- End piece of the tube that houses a wafer lift's bellows. It closes the vacuum, guides the lift's shaft and backs its return spring.
- Datum: the tube's lower end, on its axis; up is positive.
- Tube: stainless steel, 31 mm bore, 36 mm outside. The joint must be vacuum tight and permanent.
- Bellows: 29 mm outside, 12 mm inside. Its lower end joins this part at +6 mm, also vacuum tight.
- Two plastic bushes, 14 mm outside and 10 mm long each, sit end to end from +4 to -16 mm. They are pressed in from below and must not creep out. The shaft in them is 9.45 mm across and moves 18 mm.
- Return spring: 24 mm outside, 19.2 mm inside. It pushes upward at -6 mm with an estimated 65 to 111 N.
- Vacuum round the bellows, room air inside it and below.
- 200 a year.

Three jobs meet on one axis here: vacuum wall, shaft bearing and spring seat. Turning them in one piece of 316L keeps them concentric, and 316L welds to the tube and the bellows.

- **Tube joint:** a 30.9 mm spigot, 6 mm long, centres the guide in the 31 mm bore. The flange matches the tube's 36 mm outside, so the weld runs round a flush edge.
- **Bellows joint:** the spigot's end face lies at +6 mm and takes the bellows.
- **Bush bore:** 14 mm, with a lip of 11 mm bore at the top. The bushes are pressed against the lip, which clears the shaft by nearly 0.8 mm all round. Together they guide it over 20 mm, about twice its diameter. The bore's lower mouth flares by 0.4 mm to start the bushes. The neck runs to -17 mm, 1 mm past the last bush, with the flare in that last millimetre; once both bushes are in, the rim is staked over the bush. A neck that ended level with the bush, at -16 mm, would leave nothing to stake, and only the press fit to keep the bushes from creeping out.
- **Spring seat:** the flange's underside. The neck below it is 18 mm across and centres the spring with 0.6 mm of play all round.

The model, in build123d:

```python
"""Lift guide."""

from functools import cache
from build123d import *

BUSH_D = 14


def turned(profile, mode=Mode.ADD, start=0, arc=360):
    """A profile of (r, z) revolved about z."""
    with BuildSketch(Plane.XZ.rotated((0, 0, start))) as section:
        Polygon(*profile, align=None)
    add(revolve(section.sketch, Axis.Z, arc, mode=Mode.PRIVATE), mode=mode)


@cache
def make_lift_guide():
    """z = 0 is the lower end of the tube. The neck's last millimetre is staked over the lower bush."""
    with BuildPart() as guide:
        turned([(BUSH_D / 2, -16), (BUSH_D / 2 + 0.4, -17), (9, -17), (9, -6), (18, -6), (18, 0), (15.45, 0), (15.45, 6), (5.5, 6), (5.5, 4), (BUSH_D / 2, 4)])
    return guide.part


result = make_lift_guide()
```
